In a drone's outrunner motor this part joins the spinning magnet can to the shaft and carries the propeller. Heights are from the can's upper edge.

- The can is steel, 70 mm outside and 66.2 mm inside. Its magnets end 2.5 mm below the edge.
- The shaft has an 8.53 mm seat up to 6.5 mm, and above that a 10 mm head.
- The propeller's hub sits at 6.5 mm and has four M3 screws at (±5, ±9) from the axis.
- The fixed windings reach to 1 mm below the edge, out to a radius of 29 mm. They need cooling air.
- Thrust is 75 N upward, torque 2.2 N m, speed up to 5,500 rpm.
- The rotor is balanced after assembly, and the balancing mass needs a place where it can't fly off.
- 800 a year.

Runout matters more than strength at this speed, so I turn the bell from 6061 in two chuckings and only then mill its openings.

A spigot of 66.15 mm enters the can by 2.5 mm and centres it for bonding. The 8.5 mm bore is a 0.03 mm press on the shaft's seat. Thrust pulls the bell up against the shaft's head, so the lift goes from the hub's screws through the bell's middle to that head, and the press fit doesn't have to hold it.

That leaves the spokes with the torque and the can. There are six, 7 mm wide, between radii of 15.5 and 30.5 mm. At the inner radius 2.2 N m is 142 N, or 24 N a spoke. The gaps between them let air through to the windings, and their corners have a 3 mm radius.

Four M3 threads take the hub. Balancing putty goes in the corner inside the spigot, where rotation presses it outward against the wall.

The model, in FreeCAD:

```python
"""Bell. The can's upper edge lies at z = 28.5. The corner inside its spigot takes the balancing putty."""

import FreeCAD as App
import Part
from FreeCAD import Vector

CORNERS = [(-1, -1), (1, -1), (-1, 1), (1, 1)]


def four(x, y):
    return [(i * x, j * y) for i, j in CORNERS]


CAN_D = 70
CAN_BORE = 66.2
BOND = 0.05
BELL_Z, BELL_RIM, BELL_TOP, BELL_CROWN_D, BELL_SPIGOT, BELL_INSIDE = 28.5, 32, 35, 54, 2.5, 63
SPOKES, SPOKE_WIDE, VENT_RADII, VENT_R = 6, 7, (15.5, 30.5), 3
SHAFT_SEAT_D = 8.5
HUB_SCREWS = four(5, 9)


def turned(*points):
    """Revolves an outline of (radius, z) about z."""
    outline = Part.makePolygon([Vector(r, 0, z) for r, z in points + points[:1]])
    return Part.Face(outline).revolve(Vector(0, 0, 0), Vector(0, 0, 1), 360)


spigot, (inner, outer) = (CAN_BORE - BOND) / 2, VENT_RADII
bell = turned((SHAFT_SEAT_D / 2, BELL_Z), (BELL_INSIDE / 2, BELL_Z), (BELL_INSIDE / 2, BELL_Z - BELL_SPIGOT), (spigot - 0.3, BELL_Z - BELL_SPIGOT), (spigot, BELL_Z - BELL_SPIGOT + 0.3), (spigot, BELL_Z),
              (CAN_D / 2, BELL_Z), (CAN_D / 2, BELL_RIM), (BELL_CROWN_D / 2, BELL_TOP), (SHAFT_SEAT_D / 2, BELL_TOP))

height = BELL_TOP - BELL_Z
base = Vector(0, 0, BELL_Z)
vents = Part.makeCylinder(outer, height, base).cut(Part.makeCylinder(inner, height, base))
for i in range(SPOKES):
    spoke = Part.makeBox(2 * outer, SPOKE_WIDE, height, Vector(0, -SPOKE_WIDE / 2, BELL_Z))
    spoke.rotate(Vector(0, 0, 0), Vector(0, 0, 1), i * 360 / SPOKES)
    vents = vents.cut(spoke)
for vent in vents.Solids:
    upright = [e for e in vent.Edges if e.BoundBox.ZLength > height / 2]
    bell = bell.cut(vent.makeFillet(VENT_R, upright))

for x, y in HUB_SCREWS:
    bell = bell.cut(Part.makeCylinder(1.5, height + 2, Vector(x, y, BELL_Z - 1)))

result = bell
Part.show(result)
```
